- Protects the wires and air hose that run through a robot's hollow forearm joint.
- Datum: the inner floor of the forearm's root; distances run back along the joint axis.
- 0 to 10 mm: the root's aluminium wall, which carries the part and turns with it, at 37 rpm at most.
- Then a steel input shaft with a bore of 19.5 mm, turning at up to 3,670 rpm. It must never touch.
- 248 to 256 mm: a fixed acetal bush, 18.0 mm bore when fitted, which steadies the free end.
- The wires need all the bore that can be had. Plastic bushes, 14.4 mm inside, will round both mouths.
- Some belt dust, no oil. One per robot, 200 robots a year.

The shaft's 19.5 mm bore sets the size. A tube of 18 mm leaves 0.75 mm all round, and a 1 mm wall gives the wires 16 mm, which the plastic bushes narrow to 14.4 mm at the mouths. Drawn 6063-T6 comes straight and smooth in that size, so it is sawn to 258 mm.

One end is bonded into the root. Over 10 mm that joint cannot hold so long a tube true, so the far end runs in the bush. There the last 12 mm are turned to 17.8 mm, which leaves 0.2 mm of play at no more than 37 rpm and covers the bush's full length. The end stands 2 mm beyond the bush, which leaves it free for the plastic mouth.

Bare aluminium would wear in the bush, so the sleeve needs hard anodising, which the parts list leaves out.

CAD program (CadQuery, mm):

```python
"""J4 sleeve."""

import cadquery as cq

J4_SLEEVE, J4_JOURNAL = (18, 1, 258), (17.8, 12)

(d, wall, length), (journal, reach) = J4_SLEEVE, J4_JOURNAL

result = (
    cq.Workplane("XZ")
    .polyline([
        (d / 2 - wall, -length),
        (journal / 2, -length),
        (journal / 2, reach - length),
        (d / 2, reach + 1 - length),
        (d / 2, 0),
        (d / 2 - wall, 0),
    ])
    .close()
    .revolve(360, (0, 0, 0), (0, 1, 0))
)
```
